In a push-in fitting for 6 mm tube, something has to keep the soft O-ring away from the steel teeth that grip the tube. The place for it is an 8.9 mm bore. Its floor, taken as zero, has a 7.9 mm opening that holds the O-ring; the toothed ring lies at 1.8 mm. That ring is 0.12 mm thick and 8.8 mm outside, with a narrow rim down to 8.1 mm. Its six teeth lean about 0.9 mm back toward the O-ring, and deeper when they are pressed open. At 10 bar the O-ring pushes outward with about 21 N, and the toothed ring's rim must be carried all round. We use 40,000 a year.

The ring needs a closed side toward the O-ring and an open one toward the teeth, so it is a shallow cup. Its floor is 0.5 mm thick with a 6.2 mm hole, which leaves only 0.1 mm round the tube for the O-ring to creep into.

Above the floor the inside widens from 7 to 8.1 mm. That gives the teeth 1.3 mm of depth, enough for their 0.9 mm lean and some more as they open. The remaining land, from 8.1 to 8.7 mm, carries the toothed ring's rim and leaves the teeth free to bend.

At 8.7 mm outside it drops into the 8.9 mm bore without force. I turn it from free-cutting brass in one set-up and tumble it, because a burr would cut the O-ring.

The part in CadQuery (millimetres):

```python
"""Back ring. Keeps the tube's O-ring off the teeth, and carries the grab ring's rim."""

import cadquery as cq

TUBE_BORE = 6.2
BACK_D = 8.7
BACK_L = 1.8
BACK_FLOOR = 0.5
BACK_FLOOR_D = 7
GRAB_RIM_D = 8.1


def half_section(*corners, plane="XZ"):
    """The face to revolve, from its corners as (diameter, length)."""
    return cq.Workplane(plane).polyline([(d / 2, z) for d, z in corners]).close()


result = half_section(
    (TUBE_BORE, 0), (BACK_D, 0), (BACK_D, BACK_L), (GRAB_RIM_D, BACK_L), (BACK_FLOOR_D, BACK_FLOOR), (TUBE_BORE, BACK_FLOOR)
).revolve(360, (0, 0, 0), (0, 1, 0))
```
